This shaft carries a servo's torque from its last gear to the user's hub and turns a position sensor underneath. Heights are from the gearbox's underside.
- Plain bushes, 8 H7: from -6 to 3.3 and from 13.2 to 22.5. A loose shim, 14 across, has its top at 3.6 and takes thrust.
- Gear: 6 thick, underside at 6.9. Its hole is 13 H6 for the lowest 2.9, then 12.6 across with two flats 10 apart.
- User's hub: 8 mm bore, with a flat 15 long that leaves 6 of thickness; tip at 52.
- Sensor disc below: a slot 3 wide, mouth at -13.6, floor at -18.6. It must slide freely and allow 1.5 of end movement.
- Slot and gear flats stand square to the hub's flat.
- Load: 25.5 N m for half a second, 250 N sideways at the middle of the hub's flat. Indoors; 4,000 a year.

The hub's flat is the weakest section: 1.19 × 25,500 / 3.985³ = 480 MPa in shear at peak. I choose 42CrMo4, with a hard skin for the bushes over a tough core, and put a 0.5 radius at the flat's root.

The shaft is turned from both ends. Journals are ground to 7.97. A collar 15 across, from 3.6 to 6.9, rests on the shim and squares the gear.

Above the collar a seat of 13.044 h6, 2.8 long, centres the gear by a short press. The torque goes through two flats 9.9 apart, at about 25.5 / 0.0075 = 3.4 kN on each working corner. Their 0.5 leads line the gear up before the press begins.

The tail ends at -17 in a milled tenon 2.95 thick and 5 long. It has 0.05 of play in the slot and 1.6 of room at its end, so next to no side load reaches the sensor.

CAD program (FreeCAD, mm):

```python
"""Output shaft."""

import math

import FreeCAD as App
import Part
from FreeCAD import Vector

FLOOR = 1.8
PAD = 0.2  # machined seats stand proud of the floor
LOW_SEAT = FLOOR + PAD
LEAD_IN = 0.3
SHAFT_D, SHAFT_PLAY = 8, 0.03
BUSH_FLANGE_T = 1.3
SHAFT_TIP = 52
SHAFT_TAIL, TAIL_TENON_L = -17, 5
FLAT_L, FLAT_THICK, FLAT_ROOT_R = 15, 6, 0.5
SHAFT_COLLAR_D = 15
SHAFT_CHAMFER = 0.5
SHIM_T = 0.3
WHEEL_Z = {1: 10.7, 2: 6.9, 3: 2.3, 4: 6.9}  # undersides
SPIGOT_D = {1: 6, 2: 8, 3: 10, 4: 13}
SPIGOT_PRESS = {1: 0.032, 2: 0.036, 3: 0.044, 4: 0.044}  # at least twice the bands of an h6 spigot in an H6 bore
OUTPUT_SEAT_L = 2.8
DRIVE_D, DRIVE_FLATS, DRIVE_L, DRIVE_LEAD = 12.6, 10, 3, 0.5
DRIVE_PLAY, FLAT_PLAY = 0.2, 0.1
DRIVE_TOP = WHEEL_Z[4] + OUTPUT_SEAT_L + DRIVE_L
SHAFT_COLLAR_Z = LOW_SEAT + BUSH_FLANGE_T + SHIM_T
SLOT_W = 3
TENON_PLAY = 0.05  # the disc slides freely, since the potentiometer bears next to no side load
TENON_T = SLOT_W - TENON_PLAY
SEAM_ANGLE = 54  # the seam runs out in the flats and beside the tenon, so no chamfer is split by it


def wheel_seat_section(stock=0.0):
    """Radius and height along the output wheel's seat, from its shoulder; stock is left for grinding."""
    seat, drive, step = (SPIGOT_D[4] + SPIGOT_PRESS[4]) / 2 + stock, (DRIVE_D - DRIVE_PLAY) / 2, WHEEL_Z[4] + OUTPUT_SEAT_L
    return [(seat, WHEEL_Z[4]), (seat, step - LEAD_IN - stock), (drive, step), (drive, DRIVE_TOP - DRIVE_LEAD), (drive - DRIVE_LEAD, DRIVE_TOP)]


def tenon_waste(d, foot, end):
    """What is milled off a round end, d across, to leave a tenon along x."""
    return [Part.makeBox(2 * d, d, abs(end - foot), Vector(-d, y, min(foot, end)))
            for y in (TENON_T / 2, -TENON_T / 2 - d)]


journal, flat = (SHAFT_D - SHAFT_PLAY) / 2, (DRIVE_FLATS - FLAT_PLAY) / 2
beside_tenon = tenon_waste(SHAFT_D, SHAFT_TAIL + TAIL_TENON_L, SHAFT_TAIL)

section = [(0, SHAFT_TAIL), (journal - SHAFT_CHAMFER, SHAFT_TAIL), (journal, SHAFT_TAIL + SHAFT_CHAMFER), (journal, SHAFT_COLLAR_Z),
           (SHAFT_COLLAR_D / 2, SHAFT_COLLAR_Z), (SHAFT_COLLAR_D / 2, WHEEL_Z[4]), *wheel_seat_section(), (journal, DRIVE_TOP),
           (journal, SHAFT_TIP - SHAFT_CHAMFER), (journal - SHAFT_CHAMFER, SHAFT_TIP), (0, SHAFT_TIP), (0, SHAFT_TAIL)]
profile = Part.Face(Part.makePolygon([Vector(r, 0, z) for r, z in section]))
profile = profile.rotated(Vector(0, 0, 0), Vector(0, 0, 1), SEAM_ANGLE)
shaft = profile.revolve(Vector(0, 0, 0), Vector(0, 0, 1), 360)

# the driving flats
beside_flat = [(flat, DRIVE_TOP - DRIVE_L), (DRIVE_D, DRIVE_TOP - DRIVE_L), (DRIVE_D, DRIVE_TOP),
               (flat - DRIVE_LEAD, DRIVE_TOP), (flat, DRIVE_TOP - DRIVE_LEAD), (flat, DRIVE_TOP - DRIVE_L)]
drive_waste = Part.Face(Part.makePolygon([Vector(-DRIVE_D, y, z) for y, z in beside_flat])).extrude(Vector(2 * DRIVE_D, 0, 0))
shaft = shaft.cut([drive_waste, drive_waste.mirror(Vector(0, 0, 0), Vector(0, 1, 0))])

# the flat at the tip, with its rounded root
x, y, z = FLAT_THICK - SHAFT_D / 2, -SHAFT_D / 2, SHAFT_TIP - FLAT_L
sag = FLAT_ROOT_R * (1 - math.sqrt(0.5))
root = Part.Arc(Vector(x, y, z + FLAT_ROOT_R), Vector(x + sag, y, z + sag), Vector(x + FLAT_ROOT_R, y, z)).toShape()
sides = Part.makePolygon([Vector(x + FLAT_ROOT_R, y, z), Vector(x + SHAFT_D, y, z), Vector(x + SHAFT_D, y, SHAFT_TIP),
                          Vector(x, y, SHAFT_TIP), Vector(x, y, z + FLAT_ROOT_R)])
shaft = shaft.cut(Part.Face(Part.Wire([root] + sides.Edges)).extrude(Vector(0, SHAFT_D, 0)))

shaft = shaft.cut(beside_tenon)

result = shaft.removeSplitter()
Part.show(result)
```
